This part carries a belt wheel's two bearings on its axle pin. The pin is 5 mm, pressed into a fork whose cheeks stand 19.2 mm apart, and the pressing force must never pass through the balls. The belt loads the axle with up to 500 N.

Take the wheel's middle plane as datum. The bearings are 8 mm bore and 5 mm wide, with inner rings 10.6 mm outside. Their outer rings are pressed into the wheel, one from each side, with inner faces 4 mm and outer faces 9 mm from the datum on each side. The second bearing goes on after your part is in. The inner rings must be kept apart without being preloaded, and kept off the fork. Indoors, 900 a year.

The pin should be gripped by the fork and by nothing else, so it slides through this sleeve: the bore is 5.05 mm. The bearings slide on too, over 7.99 mm seats with 0.4 mm lead-ins, so the second one goes on without a push through its balls.

A collar in the middle spaces the inner rings. It is 7.9 mm long in the 8 mm between them, so it can never force them apart. At 10.5 mm across it stays within the 10.6 mm inner rings and rubs on nothing that turns.

The sleeve is 19 mm long. Each end stands 0.5 mm beyond its bearing, so the fork can touch only the sleeve, and 0.2 mm is left for sliding the wheel into the fork. The wall under the bearings is 1.47 mm. I turn it from 303 stainless, which cuts cleanly and needs only passivating.

The model, in build123d:

```python
"""Idler sleeve. Captive between the idler's bearings: its collar spaces their inner rings, its ends stand off the fork, and the pin slides through it."""

from build123d import *

LEAD_IN = 0.4
WHEEL_W = 18
BEARING_BORE = 8
BEARING_W = 5
IDLER_PIN, SLEEVE_OUT, SLEEVE_COLLAR = 5, 0.5, 10.5


def profile(points):
    """A face through points (x, y) or (x, y, corner radius)."""
    face = Face(Wire.make_polygon([p[:2] for p in points]))
    for x, y, radius in [p for p in points if len(p) == 3]:
        face = face.fillet_2d(radius, [face.vertices().sort_by_distance((x, y, 0))[0]])
    return face


def turned(points, mode=Mode.ADD):
    """A body of revolution about z through points (radius, z)."""
    revolve(Plane.XZ * profile(points), Axis.Z, mode=mode)


def sleeve_half():
    """Collar, bearing seat, lead-in and bore, from the sleeve's middle."""
    h, collar, seat = WHEEL_W / 2 + SLEEVE_OUT, WHEEL_W / 2 - BEARING_W - 0.05, (BEARING_BORE - 0.01) / 2
    return [(SLEEVE_COLLAR / 2, collar), (seat, collar), (seat, h - LEAD_IN), (seat - LEAD_IN, h), ((IDLER_PIN + 0.05) / 2, h)]


half = sleeve_half()
with BuildPart() as piece:
    turned(half + [(x, -z) for x, z in half[::-1]])

result = piece.part
```
